An outdoor patrol robot carries its two rear castors on a rocking beam. This part hangs the beam's pivot from the roof of the castor bay. The datum is the roof's underside, above the beam's centre.

- Roof: 1.9 mm aluminium sheet, too thin for a point load. It runs 94 mm forward, 88 mm back and 248 mm to each side.
- Pivot axis: fore and aft, 30 mm below the datum.
- Beam: 131.6 mm long over its bush flanges, with its top 12 mm below the roof at the centre; it rocks 4 degrees each way.
- Pin: 15.94 mm diameter, with an M12 front end that a nut clamps to this part. It enters from the rear.
- Two rubber buffers, 25 mm in diameter and 67 mm to each side, must strike the roof itself.
- Load: 700 N upward, up to 45 mm ahead of or behind the beam's middle.
- Wet, with road spray; 120 a year.

The thin roof decides the shape: the load has to enter it over a wide area. A channel bent from 3.04 mm 5052 sheet, which welds to the roof, gives a foot 270 by 139 mm over its bends, of which 270 by 126 mm lies flat on the roof, with a weld all round.

Its two cheeks stand 132.6 mm apart inside, which leaves the beam 0.5 mm at each end. They are 47 mm deep at the pin and taper to 18 mm at the ends, where there is little load. With the load off centre, one cheek takes 700 × 113/136 = 580 N, and on the 12 mm thread that is 580/(12 × 3.04) = 16 MPa.

Two windows of 60 by 80 mm let the buffers pass to the roof. The front hole is 12.1 mm, so that the pin's shoulder bears on the cheek, and the rear one is 16 mm, so that the pin slides through. Both are drilled in line after bending, because a bend's tolerance would set them askew.

The model, in CadQuery:

```python
"""Rocker hanger. The brief's datum lies at (0, 420, 300) here; z is up and the front is -y."""

import cadquery as cq

THICK = 3.04
THICK_BEND = 3.2
BAY_Z = 300
CASTOR_Y = 420
ROCKER_W = 128
PIVOT_Z = 270
PIN_D = 16
BUSH_RIM = 1.8
HANGER_W = 270
HANGER_WINDOW, HANGER_WINDOW_X = (60, 80), 75  # the buffers reach the roof through these
PIN_THREAD = 12
SIDES = (-1, 1)
HANGER_Y = ROCKER_W / 2 + BUSH_RIM + 0.5 + THICK

half, nose = HANGER_W / 2, PIVOT_Z - 17
cheek = [
    (-half, BAY_Z),
    (half, BAY_Z),
    (half, BAY_Z - 18),
    (14, nose),
    (-14, nose),
    (-half, BAY_Z - 18),
]

outside = (
    cq.Workplane("XZ", origin=(0, CASTOR_Y, 0))
    .polyline(cheek)
    .close()
    .extrude(HANGER_Y, both=True)
    .faces(">Z")
    .edges("|X")
    .fillet(THICK_BEND + THICK)
)

inside = (
    cq.Workplane("XY", origin=(0, CASTOR_Y, nose - 5))
    .rect(HANGER_W + 10, 2 * (HANGER_Y - THICK))
    .extrude(BAY_Z - THICK - (nose - 5))
    .faces(">Z")
    .edges("|X")
    .fillet(THICK_BEND)
)

windows = (
    cq.Workplane("XY", origin=(0, CASTOR_Y, BAY_Z - 5))
    .pushPoints([(s * HANGER_WINDOW_X, 0) for s in SIDES])
    .rect(*HANGER_WINDOW)
    .extrude(6)
    .edges("|Z")
    .fillet(15)
)

# The pin screws into the front cheek and passes through the rear one
pivot = cq.Workplane("XZ", origin=(0, CASTOR_Y, PIVOT_Z))
thread_hole = pivot.circle((PIN_THREAD + 0.1) / 2).extrude(HANGER_Y)
pin_hole = pivot.circle(PIN_D / 2).extrude(-HANGER_Y)

result = outside.cut(inside).cut(windows).cut(thread_hole).cut(pin_hole)
```
